On the waist of a carving robot, a motor drives a 91-tooth spur wheel of module 2 and 20° pressure angle at a centre distance of 117 mm, and this part is the gear on the motor's shaft. Measured from the motor's flange face, the 28 mm shaft has a 35 mm shoulder at 6 mm, an 8 mm wide key from 16 to 56 mm and its end at 58 mm, where an M10 screw and a 34 mm washer hold the gear on; the wheel's teeth lie from 38 to 63 mm. It carries 19 N m continuously and 46 N m at peak, at up to 2,230 rpm in grease, reversing constantly, with 0.24 mm of backlash shared equally between the two gears; 100 are needed a year.

The centre distance leaves 26 teeth: 2 × 117 / 2 − 91. At peak the tooth force is 46 / 0.026 = 1,770 N. Over the 21 mm of meshing width, root stress is about 1,770 / (21 × 2 × 0.35) = 120 MPa. That is modest, but constant reversing wears the flanks, so the gear is hobbed from 16MnCr5 and case-hardened, and its bore is ground afterwards.

The teeth run from 35 to 59 mm. Below them the hub is 42 mm across, less than the 47 mm root circle, so the hob runs out freely. The gear ends 1 mm beyond the shaft, which makes the washer clamp the gear against the shoulder and not bottom on the shaft. The keyway runs right through for broaching. At its corners 5.7 mm of steel remains under the tooth roots and 3.2 mm in the hub.

The model, in CadQuery:

```python
"""Waist pinion."""

import math
import cadquery as cq

KEYWAY = {5: (3, 2.3), 6: (3.5, 2.8), 8: (4, 3.3)}  # DIN 6885 key width: depth in the shaft, in the hub
SHAFT, SHAFT_L, PILOT_H, KEY = 28, 58, 5, 8  # of the servo motor
MODULE, BACKLASH = 2, 0.12
TEETH = 26
EDGE = 0.5


def polar(r, angle):
    return r * math.cos(math.radians(angle)), r * math.sin(math.radians(angle))


def involute(teeth, radius, backlash=BACKLASH, module=MODULE):
    """Half a tooth's angle at that radius, in degrees."""
    pitch, pressure = module * teeth / 2, math.radians(20)
    roll = math.acos(min(1, pitch * math.cos(pressure) / radius))
    return math.degrees((math.pi * module - 2 * backlash) / (4 * pitch) + math.tan(pressure) - pressure - math.tan(roll) + roll)


def tooth_gaps(teeth, z0, z1):
    """The gaps of a spur gear that has a tooth on +x."""
    pitch, half = MODULE * teeth / 2, 180 / teeth
    root, tip, base = pitch - 1.25 * MODULE, pitch + MODULE + 0.3, pitch * math.cos(math.radians(20))
    radii = [base + (tip - base) * k for k in (0, 0.12, 0.3, 0.55, 0.8, 1)]
    flank = [(r, half - involute(teeth, r)) for r in radii]
    left = [polar(r, a) for r, a in flank]
    right = [polar(r, -a) for r, a in flank]
    foot = flank[0][1]
    gap = (
        cq.Workplane("XY")
        .workplane(offset=z0)
        .moveTo(*polar(root, foot))
        .lineTo(*left[0])
        .spline(left[1:], includeCurrent=True)
        .lineTo(*right[-1])
        .spline(right[-2::-1], includeCurrent=True)
        .lineTo(*polar(root, -foot))
        .threePointArc((root, 0), polar(root, foot))
        .close()
        .extrude(z1 - z0)
        .val()
    )
    return cq.Workplane("XY").polarArray(0, half, 360, teeth).eachpoint(lambda loc: gap.moved(loc))


start, shoulder, end = PILOT_H + 1, 35, SHAFT_L + 1

hub = cq.Workplane("XY").workplane(offset=start).circle(42 / 2).extrude(shoulder - start).edges("<Z").chamfer(EDGE)
blank = (
    cq.Workplane("XY")
    .workplane(offset=shoulder)
    .circle(MODULE * (TEETH + 2) / 2)
    .extrude(end - shoulder)
    .edges("<Z or >Z")
    .chamfer(EDGE)
    .union(hub)
    .faces(">Z")
    .workplane()
    .hole(SHAFT)
    .faces("<Z or >Z")
    .edges(cq.selectors.RadiusNthSelector(0))
    .chamfer(EDGE)
)

keyway = cq.Workplane("XY", origin=(0, 0, start)).box(
    SHAFT / 2 + KEYWAY[KEY][1], KEY, end - start, centered=(False, True, False)
)

result = blank.cut(tooth_gaps(TEETH, shoulder, end)).cut(keyway)
```
